Five compression springs press the contact fingers of a breaker pole. They need a common foot that guides them and keeps current out of them. Dimensions across start at the middle of the steel carrier's web, heights at its upper face.

- Springs: at 0, ±8.4 and ±16.8 across; 8 outside, 1.4 wire, 71 N each at their fitted 25 mm.
- The fingers' spring faces lie 28 above the web when the breaker is closed. The fingers turn on a pin 38 above the web and 30 along from the row of springs.
- The web is 3 thick, with two 4 mm holes at ±12.6, in one row with the springs. This row lies 6 from the middle of the web's depth, away from the fingers' pin. The carrier's cheeks stand at ±21.2, with a 3 mm bend radius inside.
- A short circuit throws the fingers back. No spring may be pressed below 19 mm, and each finger then strikes with about 470 N.
- The copper beside it may reach 105 °C.
- Needed: 3 per breaker, 3,600 a year.

Heat, insulation and a hard blow point to glass-filled PPS, and five pegs on one base point to injection moulding.

The base is 3 mm thick, which leaves the springs their 25 mm. It is 42 wide and 12 deep, 0.2 mm clear of each cheek. Its lower ends are chamfered by 2.6 mm to sit inside the carrier's bends. Two pips, 3.8 across, fit loosely in the web's 4 mm holes and end 0.5 mm short of its far side. They only place the seat, because the springs hold it down. A press fit would ask too much of them: a solid pip 4.08 across, squeezed by 2% all round, would carry about 430 MPa, far more than this plastic bears, so it would crush or shave off.

Each peg is 4.8 mm at its foot, inside the spring's 5.2 mm bore, and tapers by 1° for the mould. At 20 mm tall it stops a thrown finger with the spring still 20 mm long. The chamfered end is 3.1 mm across, so 470 N would give 62 MPa if the finger landed flat. But it has turned by about 9° and lands on the end's rim, which crushes by up to 0.25 mm until about half the end bears, at some 125 MPa. The spring still keeps more than 19 mm. The slanting push also bends the peg, with about 80 MPa of tension at its root. The breaker's short-circuit test must show that hot pegs stand both. A small radius eases each peg's root.

The part in CadQuery (millimetres):

```python
"""Spring seat."""

import math
import cadquery as cq

PIP_PLAY = 0.2  # what a pip is under its hole: pressed in, it would crush
FINGER_PITCH = 8.4
FINGERS = [i * FINGER_PITCH for i in range(-2, 3)]
CARRIER_HALF = 21.2
CARRIER_T = 3
CARRIER_WEB = 17
FINGER_SPRING_Y = -20
SEAT_Z = 20
SEAT_W = 12
SEAT_PIP = 4
SEAT_PEG = 20


def lean(height, draft=1):
    """How far a drafted side leans in over a height."""
    return height * math.tan(math.radians(draft))


SEAT_PIPS = [(s * 1.5 * FINGER_PITCH, FINGER_SPRING_Y) for s in (-1, 1)]


def make_spring_seat():
    """Guides a pole's five contact springs, and keeps the current out of them. They hold it down; its pips only place it.

    Its pegs stop a finger that a short circuit throws back, before the spring is overstrained.

    The origin is the breaker's: the web's upper face lies at Z = 17, the row of springs at Y = -20."""
    length = 2 * CARRIER_HALF - 0.4
    less = 2 * lean(SEAT_Z - CARRIER_WEB)
    seat = (
        cq.Workplane("XY", origin=(0, FINGER_SPRING_Y, SEAT_Z))
        .rect(length, SEAT_W)
        .workplane(offset=CARRIER_WEB - SEAT_Z)
        .rect(length - less, SEAT_W - less)
        .loft(ruled=True)
    )
    seat = seat.edges("<Z").edges("<X or >X").chamfer(2.6)

    for x in FINGERS:
        peg = cq.Solid.makeCone(
            4.8 / 2, 4.8 / 2 - lean(SEAT_PEG), SEAT_PEG, cq.Vector(x, FINGER_SPRING_Y, SEAT_Z)
        )
        seat = seat.union(cq.Workplane(obj=peg))
    seat = seat.edges("%CIRCLE").edges("<Z").fillet(0.3)

    pips = (
        cq.Workplane("XY", origin=(0, 0, CARRIER_WEB - CARRIER_T + 0.5))
        .pushPoints(SEAT_PIPS)
        .circle((SEAT_PIP - PIP_PLAY) / 2)
        .extrude(CARRIER_T - 0.5)
    )
    return seat.union(pips).edges("<Z or >Z").chamfer(0.5)


result = make_spring_seat()
```
